This bracket closes the drive end of a 400 W servo motor and passes 390 N from the front bearing and 3.8 N m of torque into the machine, which offers a 50 mm recess for a pilot at most 3 mm high and four M5 threads on a 70 mm circle, at 45°, for a 60 mm square flange. Measured rearward from the mounting face, it holds a 37 x 5 mm shaft seal from -2.7, a 34.6 mm wave washer from 3.5 to 5 and a sliding 35 x 11 mm bearing from 5 to 16; at 16 it meets a housing with a 55 mm bore, straight for 3 mm, and a 60 x 38.4 mm cross outline, pulled on by four M3 screws at (15.4, 26.2), seen from the rear, and each 90° on, whose tips reach 6. Potted coils 51 mm across begin at 16.7, water jets must stay out, and 100,000 are needed a year.

At 100,000 a year a die-casting in A380 beats machining from bar; its faces and fits are then turned. The die opens along the axis, so the outside has 1° of draft and the cored pockets 3°.

The flange is 7 mm thick. Behind it the body narrows to the cross, which frees the M5 heads. Six 2 mm ribs tie the bearing boss to the outer wall; between them, pockets save metal and leave the boss about 2.7 mm thick.

The bearing seat is 35.02 mm, so the outer ring can slide. A 1.2 mm web parts the seal from the wave washer. A 54.96 mm spigot centres the housing and carries a groove for 1 mm O-ring cord, squeezed to 0.8. The spigot's 51.4 mm bore clears the coils by 0.2 mm a side, and the face inside it is sunk 0.8 mm.

The tie screws pass a 4.5 mm cored lead-in and engage 5.5 mm of thread.

CAD program (CadQuery, mm):

```python
"""Front bracket."""

import math
import cadquery as cq

FLANGE, FLANGE_T, FLANGE_R = 60, 7, 4
BOLT_CIRCLE, BOLT_HOLE = 70, 5.8
PILOT_D, PILOT_H = 49.99, 3
RELIEF_W, RELIEF_DEPTH = 1, 0.3
CHAMFER = 0.4
EDGE_BREAK = 0.3  # on the cut edges that a hand meets: the flange's outline and its holes
DRAFT, CORE_DRAFT = 1, 3
LOBE_W = 38.4
LOBE_R = 1.2
RECESS_R = 5.5
FRONT_END = 16
TIE_AT, COVER_SCREW_AT = (15.4, 26.2), (-15.4, 26.2)  # each four times round the axis
M3_CLEAR = 3.4
TIE_LEAD = 4.5
TIE_THREAD = 12.8
TIE_DRILL = 13.8
HOUSING_BORE, SPIGOT_D, SPIGOT_BORE = 55, 54.96, 51.4
FRONT_SPIGOT = 3.5
FRONT_RECESS = 0.8  # keeps the bracket 1.7 from the coils' wire and 1.5 from the resin round it
SPIGOT_END = FRONT_END + FRONT_SPIGOT
GROOVE_W = 1.3
GROOVE_DEPTH = 0.8
FRONT_GROOVE = 0.8
FRONT_POCKET, FRONT_POCKET_Z, LOBE_CORE, RIB_T, RIBS = (20.2, 25.2), 2.5, (3.8, 2.6, 12), 2, 6
SEAL_D, SEAL_W, SEAL_Z = 37, 5, -2.7
FRONT_SEAT = 35.02
WEB_BORE = 26
WEB_T = 1.2
WAVE_Z = SEAL_Z + SEAL_W + WEB_T


def turned(point, angle):
    c, s = math.cos(math.radians(angle)), math.sin(math.radians(angle))
    return (point[0] * c - point[1] * s, point[0] * s + point[1] * c)


def around(point, count, start=0):
    return [turned(point, start + 360 * k / count) for k in range(count)]


MOUNTING_HOLES = around((BOLT_CIRCLE / 2, 0), 4, 45)
TIE_HOLES = around(TIE_AT, 4)
COVER_HOLES = around(COVER_SCREW_AT, 4)


def revolved(points):
    """The solid whose half section runs between (diameter, z) points, revolved about z."""
    return (
        cq.Workplane("XZ")
        .polyline([(d / 2, z) for d, z in points])
        .close()
        .revolve(360, (0, 0, 0), (0, 1, 0))
    )


def body_section():
    inner = cq.selectors.BoxSelector((-LOBE_W / 2 - 1, -LOBE_W / 2 - 1, -1), (LOBE_W / 2 + 1, LOBE_W / 2 + 1, 1))
    return (
        cq.Sketch()
        .rect(FLANGE, LOBE_W)
        .rect(LOBE_W, FLANGE)
        .clean()
        .vertices("<X or >X or <Y or >Y")
        .fillet(LOBE_R)
        .reset()
        .vertices(inner)
        .fillet(RECESS_R)
        .reset()
    )


def drafted(sketch, z, height, angle=DRAFT):
    """A prism on the sketch from z, up or down, that narrows by the draft angle."""
    return cq.Workplane("XY", origin=(0, 0, z)).placeSketch(sketch).extrude(height, taper=angle)


def front_body():
    """The front bracket's cast outside: flange and cross, drafted from the mounting face."""
    flange = cq.Sketch().rect(FLANGE, FLANGE).vertices().fillet(FLANGE_R).reset()
    return drafted(flange, 0, FLANGE_T).union(drafted(body_section(), 0, FRONT_END))


def cones(points, bottom_d, top_d, depth):
    """Tapered cores that go down from the front end."""
    cone = cq.Solid.makeCone(bottom_d / 2, top_d / 2, depth, cq.Vector(0, 0, -depth))
    return (
        cq.Workplane("XY", origin=(0, 0, FRONT_END))
        .pushPoints(points)
        .eachpoint(lambda loc: cone.moved(loc))
    )


def front_pockets():
    """Cored pockets between the ribs round the bearing boss and in the free corners, and the tie screws' lead-ins."""
    plan = (
        cq.Sketch()
        .circle(FRONT_POCKET[1])
        .circle(FRONT_POCKET[0], mode="s")
        .parray(FRONT_POCKET[0], 0, 360, RIBS)
        .rect(FRONT_POCKET[0], RIB_T, mode="s")
        .reset()
        .vertices()
        .fillet(2)
        .reset()
    )
    return (
        drafted(plan, FRONT_END, FRONT_POCKET_Z - FRONT_END, CORE_DRAFT)
        .faces("<Z")
        .edges()
        .fillet(1)
        .union(cones(COVER_HOLES, LOBE_CORE[1], LOBE_CORE[0], LOBE_CORE[2]))
        .union(cones(TIE_HOLES, M3_CLEAR - 0.2, LOBE_CORE[0], TIE_LEAD))
    )


def pilot_outline():
    """(diameter, z) from the pilot's face to the relief at its root."""
    relief = PILOT_D - 2 * RELIEF_DEPTH
    return [(PILOT_D - 2 * CHAMFER, -PILOT_H), (PILOT_D, CHAMFER - PILOT_H), (PILOT_D, -RELIEF_W), (relief, -RELIEF_W / 2), (relief, 0)]


c, groove, recess = CHAMFER, FRONT_END + FRONT_GROOVE, FRONT_END - FRONT_RECESS
groove_d, body, pockets = HOUSING_BORE - 2 * GROOVE_DEPTH, front_body(), front_pockets()
spigot = [(SPIGOT_BORE, FRONT_END), (SPIGOT_D, FRONT_END), (SPIGOT_D, groove), (groove_d, groove),
          (groove_d, groove + GROOVE_W), (SPIGOT_D, groove + GROOVE_W), (SPIGOT_D, SPIGOT_END - 2 * c),
          (SPIGOT_D - 2 * c, SPIGOT_END), (SPIGOT_BORE, SPIGOT_END)]
bores = [(0, -PILOT_H), (SEAL_D + 2 * c, -PILOT_H), (SEAL_D, 2 * c - PILOT_H), (SEAL_D, SEAL_Z + SEAL_W),
         (WEB_BORE, SEAL_Z + SEAL_W), (WEB_BORE, WAVE_Z), (FRONT_SEAT, WAVE_Z), (FRONT_SEAT, recess - c),
         (FRONT_SEAT + 2 * c, recess), (SPIGOT_BORE, recess), (SPIGOT_BORE, FRONT_END), (0, FRONT_END)]
mounting_holes = cq.Workplane("XY").pushPoints(MOUNTING_HOLES).circle(BOLT_HOLE / 2).extrude(FLANGE_T)
tie_holes = cq.Workplane("XY", origin=(0, 0, FRONT_END)).pushPoints(TIE_HOLES)

bracket = (
    body.faces("<Z")
    .edges()
    .chamfer(EDGE_BREAK)
    .cut(pockets)
    .union(revolved([(0, 0), (0, -PILOT_H), *pilot_outline()]))
    .union(revolved(spigot))
    .cut(revolved(bores))
    .cut(mounting_holes)
    .edges("%CIRCLE")
    .filter(lambda e: abs(e.radius() - BOLT_HOLE / 2) < 1e-4)
    .chamfer(EDGE_BREAK)
    .cut(tie_holes.circle(3 / 2).extrude(-TIE_THREAD))
    .cut(cq.Workplane("XY", origin=(0, 0, FRONT_END)).pushPoints(TIE_HOLES).circle(2.5 / 2).extrude(-TIE_DRILL))
)

result = bracket
```
